- Connects a suction cup's guide tube to the arm of a sheet lifter.
- The arm is a 40 mm square steel tube; the plate lies on its face toward the sheet.
- The guide tube, 30 mm outside, is square to that face. Its axis runs 40 mm to one side of the arm's middle. It is welded in.
- Worst load, sheet upright: 613 N along the arm, acting 133 mm in front of the arm's face. Sheet flat: 613 N straight off the arm.
- The user sets the cup anywhere along 150 mm of arm with a spanner. The arm may not be drilled for this.
- Pins 5 mm proud of the arm's face end the travel; the plate must meet them squarely.
- 1,800 a year.

An upright sheet twists the plate between tube and arm: 613 N x 133 mm = 82 N m. At 8 mm thick and 64 mm high, less two bolt holes, that gives about 75 MPa in shear. At 5 mm it would be about 190 MPa, and twice the load would yield S355.

Two M6 U-bolts round the arm give stepless setting without drilling it. Their holes are 47 mm apart across the arm and 42 mm along it. The prying load on the farther bolt is about 82 / 0.053 = 1.5 kN.

The outline and the 30.4 mm hole for the guide tube are laser cut. The 6.6 mm holes are smaller than the plate is thick, so they are drilled. The nose is rounded to 24 mm round the tube; the end on the arm stays straight, so its edges meet the stop pins squarely.

The model, in build123d:

```python
"""Holder plate. Round the guide tube, which is welded through it; z = 0 lies on the arm, at -x."""

from build123d import *

SIDES = (-1, 1)
CLEAR = {4: 4.5, 5: 5.5, 6: 6.6, 8: 9, 10: 11, 12: 13.5}
ARM = 40
HOLDER_H, HOLDER_T, HOLDER_NOSE, HOLDER_PITCH, HOLDER_BOLT = 64, 8, 24, 42, (6, ARM)
GUIDE_D = 30
GUIDE_HOLE = GUIDE_D + 0.4
STEM_OFFSET = 40  # from the middle of the arm


def u_bolt_half(d, tube):
    """Half the span of a U-bolt's legs."""
    return (tube + d + 1) / 2


HOLDER_HOLES = [(u * u_bolt_half(*HOLDER_BOLT) - STEM_OFFSET, v * HOLDER_PITCH / 2) for v in SIDES for u in SIDES]

with BuildPart() as plate:
    with BuildSketch() as outline:
        with Locations((HOLDER_NOSE, 0)):
            Rectangle(HOLDER_NOSE + STEM_OFFSET + HOLDER_H / 2 + 3, HOLDER_H, align=(Align.MAX, Align.CENTER))
        fillet(outline.vertices().group_by(Axis.X)[-1], HOLDER_NOSE)
        fillet(outline.vertices().group_by(Axis.X)[0], 4)
        Circle(GUIDE_HOLE / 2, mode=Mode.SUBTRACT)
        with Locations(*HOLDER_HOLES):
            Circle(CLEAR[HOLDER_BOLT[0]] / 2, mode=Mode.SUBTRACT)
    extrude(amount=HOLDER_T)

result = plate.part
```
